Design the removable cover that closes the front, and equally the rear, of a transformer cabinet and forms the lower side of its air outlet. Measure x from the cabinet's middle, z from the floor, and depth inward from the side panels' flanges, in mm.
- Flanges run from x ±225 to ±252, with M6 threads at x ±238, z 101, 329, 557 and 785. The base has one at x 0, z 101.
- The deck's top is at z 89.
- A slotted screen at z 810 guards everything below it. The cover must close the cabinet up to there.
- The lid's lip ends at z 915, 2 outside the flanges' faces. Between, leave at least 175 cm² for air, and let dripping water run off outside.
- Live screws reach to depth 25.5; they need 25 of air.
- One person removes it with ordinary tools.
- 2,400 a year.

Below the screen the cover is a plain flat sheet, 498 x 724 mm. It overlaps each flange by 24 mm, and with nothing projecting inward the live screws keep their 25.5 mm. It ends at z 812, just above the screen.

From there the sheet leans inward at 27° for 80 mm as a baffle. Water that lands on the slope runs out and down the face. The baffle's edge stands 48 mm from the lid's lip, which leaves 450 x 48 mm = 216 cm² for air. At 443 mm wide it passes between the flanges with 3.5 mm a side, and a 15 mm lip folded along its top stiffens the free edge.

The material is 1.5 mm DC01 steel, laser-cut, folded and powder-coated, which needs no dedicated tools. The cover weighs about 4.7 kg, so one person can lift it off. Its nine screw holes are 7.5 mm for M6, to allow for scatter in the folded cabinet.

CAD program (CadQuery, mm):

```python
"""Cover. Inner face on y = 0, lower edge on z = 0; the top leans in as the vent's baffle."""

from math import cos, radians, sin, tan
import cadquery as cq

SIGNS = (-1, 1)  # left then right, front then rear, bottom then top
COVER_T = 1.5  # covers and lid
PANEL_R = 2  # inside radius of every fold
COVER_W = 498  # the rear cover repeats the front one
COVER_Z, SHOULDER_Z = 88, 812
BAFFLE_W, BAFFLE_L, BAFFLE_ANGLE = 443, 80, 27
BAFFLE_LIP = 15  # folded inward, it stiffens the free edge
SCREW_CLEAR = 7.5  # takes up the scatter of the folds
COVER_SCREW_X, COVER_SCREW_Z, COVER_SCREW_PITCH = 238, 101, 228
COVER_SCREW_ROWS = [COVER_SCREW_Z + k * COVER_SCREW_PITCH for k in range(4)]
COVER_SCREWS = [(s * COVER_SCREW_X, z) for s in SIGNS for z in COVER_SCREW_ROWS] + [(0, COVER_SCREW_Z)]

height, mid, lean = SHOULDER_Z - COVER_Z, -COVER_T / 2, radians(BAFFLE_ANGLE)
fold = height + PANEL_R / 2
y, z = mid + BAFFLE_L * sin(lean), fold + BAFFLE_L * cos(lean)
lip_y, lip_z = y + BAFFLE_LIP * cos(lean), z - BAFFLE_LIP * sin(lean)

# Sharp corners of the folded strip, half a thickness either side of its middle line
half = COVER_T / 2
miter = half * tan(lean / 2)
dy, dz = half * sin(lean), half * cos(lean)
fold_in, fold_out = (0, fold - miter), (-COVER_T, fold + miter)
lip_in, lip_out = (y + dz - dy, z - dy - dz), (y - dz + dy, z + dy + dz)

baffle = (
    cq.Workplane("YZ")
    .polyline([
        (0, 0), fold_in, lip_in, (lip_y - dy, lip_z - dz),
        (lip_y + dy, lip_z + dz), lip_out, fold_out, (-COVER_T, 0),
    ])
    .close()
    .extrude(BAFFLE_W / 2, both=True)
)
for corner, radius in [
    (fold_in, PANEL_R),
    (fold_out, PANEL_R + COVER_T),
    (lip_in, PANEL_R),
    (lip_out, PANEL_R + COVER_T),
]:
    baffle = baffle.edges(cq.selectors.NearestToPointSelector((0, *corner))).fillet(radius)

panel = (
    cq.Workplane("XZ")
    .center(0, height / 2)
    .rect(COVER_W, height)
    .extrude(COVER_T)
    .edges("|Y")
    .fillet(PANEL_R)
)
screws = (
    cq.Workplane("XZ")
    .pushPoints([(x, z - COVER_Z) for x, z in COVER_SCREWS])
    .circle(SCREW_CLEAR / 2)
    .extrude(COVER_T)
)

result = baffle.union(panel).cut(screws)
```
